Rubber bands straighten the digits of a toy hand. At the root of each finger, and behind the thumb's end joint, this piece holds the rear end of one, midway between two side plates whose inner faces are 9.6 mm apart. From the joint's axis, the band is doubled to 1.6 mm thick and 1.6 mm high, bears 25 mm behind and runs 6.4 mm up (7.4 mm at the thumb), pulling with up to 4.4 N. A plate lies 9 mm up, with a 5.92 × 2.92 mm slot centred 14 mm behind; at the same place a 3 mm cross board stands between the side plates, notched from above down to 0.5 mm over the axis. In front, the moving horn that takes the band's other end reaches back to 8.8 mm behind the axis. A child must be able to change the band with bare fingers, and 150,000 anchors are needed a year.

The band has to be folded on from behind, so the anchor's rear end stays open: a plain post with no hole to thread. It is laser-cut from 3 mm plywood, which leaves 3.3 mm on each side for the band's strands.

The post's rear face is 25 mm behind the joint. Under it a lip stands out 1.6 mm, as far as the doubled band is thick, with its top 5.6 mm up. So the band can't slip down, and the plate above closes the seat.

A 6 mm barbed tab plugs into that plate. From below, a 2.92 mm notch drops over the cross board, up to 0.5 mm above the axis, and the two boards lock each other upright. Above the notch 8.5 mm of wood remain; the band's 4.4 N is under 0.5 MPa there, so the fits set the size.

CAD program (FreeCAD, mm):

```python
"""Band anchor, drawn flat: the joint's axis is at the origin, x runs forward, y up and z through the board."""

import FreeCAD as App
import Part
from FreeCAD import Vector

BOARD = 3  # the sheets are sorted to within 0.1, and the laser cuts to within 0.1
GRIP = 0.08  # a slot is so much smaller than its tab
BARB, BARB_L = 0.15, 1.2  # on both edges of a tab or notch: they bring the grip there to 0.38, and to 0.18 at the loose limit
SLIP = 0.3  # where boards only pass or catch each other
LEAD_IN = 0.5  # on the corners of each tab
EYE_R = 5.5
DROP = 12  # the joint's axis lies so far under the top of the plate
UNDER = DROP - BOARD
SPINE_TAB, SPINE_BACK, SPINE_END_BACK = 6, 14, 9.5
BAND = 1.6
BAND_WALL = 2 * 0.8
ANCHOR_BACK, ANCHOR_LOW = 25, 2  # its rear seat lies so far behind the pivot
KNUCKLE_SEAT = (-5, 6.4)  # the band's front end at a finger, from the joint's axis; its height sets the lip's
HALF_LAP = 0.5
UP = 0
DOWN = 180


def both_edges(edge):
    return [*edge, *[(-x, y) for x, y in reversed(edge)]]


def plate(points, x=0, y=0, way=UP):
    """A board with this outline, turned by way and moved to (x, y)."""
    corners = [Vector(px, py, 0) for px, py in points]
    solid = Part.Face(Part.makePolygon(corners + corners[:1])).extrude(Vector(0, 0, BOARD))
    solid.Placement = App.Placement(Vector(x, y, 0), App.Rotation(Vector(0, 0, 1), way))
    return solid


def tab(x, y, width, way=UP, reach=BOARD):
    """A tab that rises from (x, y), with lead-ins and barbs."""
    w, middle = width / 2, BOARD / 2
    edge = [(w, 0), (w, middle - BARB_L / 2), (w + BARB, middle), (w, middle + BARB_L / 2), (w, reach - LEAD_IN), (w - LEAD_IN, reach)]
    return plate(both_edges(edge), x, y, way)


def notch(x, y, width, deep, way, grips=True):
    """An open slot with lead-ins that grips a board or neck between two barbs, or only catches it; (x, y) is its floor."""
    w, middle = (width - GRIP if grips else width + SLIP) / 2, (deep - LEAD_IN) / 2
    barb = [(w, middle - BARB_L / 2), (w - BARB, middle), (w, middle + BARB_L / 2)] * grips
    return plate(both_edges([(w, 0), *barb, (w, deep - LEAD_IN), (w + LEAD_IN, deep)]), x, y, way)


def patch(x0, x1, y0, y1):
    return Part.makeBox(abs(x1 - x0), abs(y1 - y0), BOARD, Vector(min(x0, x1), min(y0, y1), 0))


def guide_lap(x):
    return notch(x, HALF_LAP, BOARD, EYE_R + HALF_LAP, DOWN)


def band_post(body, pivot):
    """The post that anchors the band and plugs into the plate, over the notch for the cross board."""
    post = patch(pivot - ANCHOR_BACK, pivot - SPINE_END_BACK, ANCHOR_LOW + BOARD, UNDER)
    body = body.fuse(post).fuse(tab(pivot - SPINE_BACK, UNDER, SPINE_TAB))
    return body.cut(guide_lap(pivot - SPINE_BACK))


lip, floor = -ANCHOR_BACK - BAND_WALL, KNUCKLE_SEAT[1] - BAND / 2
part = plate([(lip, floor), (lip, ANCHOR_LOW), (-SPINE_BACK - 1.5 * BOARD, -EYE_R), (-SPINE_END_BACK, -EYE_R), (-SPINE_END_BACK, floor)])
part = band_post(part, 0)

result = part.removeSplitter()
Part.show(result)
```
